The winding arbor of a clockwork toy has a 2.7 mm square end, its corners rounded to 0.45 mm, but it must turn in a round hole. Design the piece between them. It also keeps a thin ratchet plate in place on the square and stops the winding key before the key can touch a moving leg.

Measured from the toy's middle plane, the ratchet's outer face lies at 2.8 mm, and the motor plate, with a 5.1 mm hole, from 5.1 to 5.6 mm. The leg lies from 6.5 to 7.0 mm. Its window leaves a 5.8 mm circle free round the arbor throughout the stride. The key's stem is 4.8 mm square. Inside the plate a 15 mm wheel turns on an axis 11.25 mm away. Wound hard, the spring presses the arbor sideways on this bearing with about 11 N; the turning torque stays in the arbor. Yearly need: 50,000.

A round journal over a square shaft is an easy moulding and a costly machining job, so this is acetal, which also runs well in a pierced steel hole.

The journal is 5 mm across. That gives 0.1 mm of play in the plate and 0.4 mm to the leg's window at its closest. It runs out to 9 mm from the middle, so the key butts on it 2 mm outside the leg.

Inside the plate the bush steps up to 6.2 mm. This shoulder begins against the ratchet at 2.8 mm and ends at 4.95 mm, 0.15 mm short of the plate, so the arbor can't draw outward. The neighbouring wheel leaves a radius of 3.75 mm there, and the shoulder uses 3.1.

The square bore is 0.03 mm tighter than the arbor and is pressed on. Its rounded corners leave a wall of about 0.8 mm in the journal. A 0.3 mm chamfer breaks the outer edge.

The part in CadQuery (millimetres):

```python
"""Arbor bush. Pressed on the square, it holds the ratchet on its shoulder. Its journal runs on through the leg's window, and stops the key outside the leg."""

import cadquery as cq

FIT = 0.03                  # interference on the arbor's square
END_PLAY = 0.15             # at each end
LEAD_IN = 0.3               # chamfer round the journal's outer end
KEY_TIP_Y = 9               # its mouth butts on the arbor's bush, clear of the leg
MOTOR_Y = 5.1
RATCHET_LEVEL = 2.5
SQUARE = 2.7
SQUARE_R = 0.45
BUSH_D, BUSH_JOURNAL_D = 6.2, 5
RATCHET_T = 0.3

INSIDE = MOTOR_Y - END_PLAY

square = (
    cq.Sketch()
    .rect(SQUARE - FIT, SQUARE - FIT)
    .vertices()
    .fillet(SQUARE_R - FIT / 2)
)

bush = (
    cq.Workplane("XY", origin=(0, 0, RATCHET_LEVEL + RATCHET_T))
    .circle(BUSH_D / 2)
    .extrude(INSIDE - RATCHET_LEVEL - RATCHET_T)
    .faces(">Z")
    .workplane()
    .circle(BUSH_JOURNAL_D / 2)
    .extrude(KEY_TIP_Y - INSIDE)
    .faces(">Z")
    .edges()
    .chamfer(LEAD_IN)
    .faces(">Z")
    .workplane()
    .placeSketch(square)
    .cutThruAll()
)

result = bush
```
